Eight thin tubes, 1.6 mm outside, carry reagent from a round manifold to the valves of a microplate dispenser, and this piece closes the manifold and holds the tubes' steel barbs. The manifold is of PEEK and ends in a rim 10.2 mm wide and 2 mm high round a central chamber 8.4 mm wide and 0.8 mm deep, and a wall stands 9 mm from its axis; each barb has a head of 1.8 × 0.3 mm that stays in the chamber and a 1.38 mm shank, with the hose end starting 2.5 mm from the head. All eight outlets must be fed alike and stay tight at up to 100 kPa with water, detergent and 70% ethanol, no glue may touch the liquid, and the yearly need is 300.

Equal feed means equal distance from the middle, so the eight outlets lie on one circle, 6.4 mm across. Neighbours are then 2.45 mm apart, which leaves 0.85 mm between the tubes. The barb heads reach out to 8.2 mm, and a much larger circle would run them into the chamber's wall.

I turn the cap from PEEK, like a lid 14 mm wide. Its recess, 10 mm wide and 1.5 mm deep, is 0.2 mm smaller than the manifold's rim. Ultrasonic welding melts this overlap into a tight joint without glue. The overlap is only 0.1 mm a side, though, so a lid that sits 0.1 mm off centre has none on one side and may leak. The lid's skirt therefore runs 0.5 mm past the recess, down the rim's full 2 mm, and is bored to 10.3 mm there as a lead-in. It slips over the rim before the weld starts and holds the lid within 0.05 mm of centre, which leaves at least 0.05 mm of overlap all round; the weld keeps its 1.5 mm. At 100 kPa the lid is pushed off with 0.1 × 78.5 = 7.9 N, or 0.17 MPa over the 47 mm² of weld.

The floor is 2.5 mm thick, to match the shanks. Its holes are 1.3 mm, so the 1.38 mm shanks press in tightly. They go in from the chamber's side, where the liquid's pressure pushes their heads home.

CAD program (build123d, mm):

```python
"""Manifold cap."""

from build123d import *

X = Vector(1, 0, 0)
Z = Vector(0, 0, 1)
CUT = Mode.SUBTRACT
MANIFOLD_D = 10
MANIFOLD_CAP = 2.5
BRANCH_R = 3.2


def rods(places, way, d, length, mode=Mode.ADD):
    add([Solid.make_cylinder(d / 2, length, Plane(origin=p, z_dir=way)) for p in places], mode=mode)


def holes(places, way, d, depth):
    rods(places, way, d, depth, CUT)


BRANCHES = [(X * BRANCH_R).rotate(Axis.Z, 11 + 45 * i) for i in range(8)]

with BuildPart() as part:
    rods([(0, 0, -2)], Z, 14, MANIFOLD_CAP + 2)
    holes([(0, 0)], -Z, MANIFOLD_D, 1.5)
    holes([(0, 0, -1.5)], -Z, MANIFOLD_D + 0.3, 0.5)  # lead-in: centres the cap on the manifold's rim for the weld
    holes(BRANCHES, Z, 1.3, MANIFOLD_CAP)

result = part.part
```
